A toy aircraft has a lit "eye" on the left of its nose. Please design the window: a white lamp on a board some 6 mm below should show through it as green.

Sizes are in plan from the craft's centre, x to its left and the nose toward -y. The pocket has corners at (8.6, -25.0), (6.9, -31.7), (12.6, -38.8), (15.4, -36.5) and (16.3, -26.7); the fourth is rounded to 5.6 mm. It is sunk 0.7 mm, square to the ground at its sides. The surface round it is flat, and falls 8° outward and 6.5° toward the nose. Inside the pocket a ledge about 0.8 mm wide runs all round an open hole.

The nose is what hits the furniture first. Yearly need: 200,000.

The window has to pass light, keep its colour and survive knocks on the nose. Tinted polycarbonate does all three in one moulding, without paint that could chip.

The outline follows the pocket with 0.1 mm of gap, and the sides stand square to the ground like the pocket's. The underside lies on the ledge, where a line of glue holds it out of sight of the lamp. At 1 mm thick the window stands 0.3 mm proud of the sloping surface, and a 0.2 mm chamfer breaks its upper edge.

The gate needs a place where its cut won't show or jam in the pocket. I cut the front tip off square at y -38.1, which gives a flat about 1.2 mm wide. A trimmed stub there has up to 0.7 mm of free pocket ahead of it, and the flat still covers the ledge's inner edge.

CAD program (CadQuery, mm):

```python
"""Left eye."""

import math
import cadquery as cq

WALL = 1

FRONT_PIVOT_X = 14.9
FRONT_PIVOT_Y = -13.6
CREST_Z = 36.5
EYE_BLEND = 5.5
CHEEK_Z = 34.4
CHEEK_ROLL = 8
CHEEK_DIVE = 6.5
EYE_PLAN = ((8.7, -25.1), (7, -31.7), (12.6, -38.7), (15.3, -36.4), (16.2, -26.8))
EYE_SINK = 0.7
EYE_FLAT = 0.6  # off the tip, where the gate is cut
BOARD_T = 0.8
FLIGHT_Z = 25.2
FLIGHT_TOP = FLIGHT_Z + BOARD_T


def tan(degrees):
    return math.tan(math.radians(degrees))


def blended(plan, corner, radius, start, end):
    """An outline drawn up from start to end, with one of its corners rounded."""
    return (
        cq.Workplane("XY", origin=(0, 0, start))
        .polyline(plan).close()
        .extrude(end - start)
        .edges("|Z")
        .edges(cq.selectors.NearestToPointSelector((*plan[corner], (start + end) / 2)))
        .fillet(radius)
    )


CHEEK_TOP = cq.Plane(
    origin=(FRONT_PIVOT_X, FRONT_PIVOT_Y, CHEEK_Z),
    normal=(tan(CHEEK_ROLL), -tan(CHEEK_DIVE), 1),
)
SKY = CREST_Z + 4

# a layer along the cheek, sunk into it
layer = cq.Workplane(CHEEK_TOP).workplane(offset=-EYE_SINK).rect(100, 100).extrude(WALL)

# everything beyond the flat on the tip
tip = (
    cq.Workplane("XZ", origin=(0, EYE_PLAN[2][1] + EYE_FLAT, 0))
    .rect(100, 100)
    .extrude(10)
)

eye = (
    blended(EYE_PLAN, 3, EYE_BLEND, FLIGHT_TOP, SKY)
    .intersect(layer)
    .cut(tip)
    .faces(cq.selectors.DirectionMinMaxSelector(CHEEK_TOP.zDir))
    .edges()
    .chamfer(0.2)
)

result = eye
```
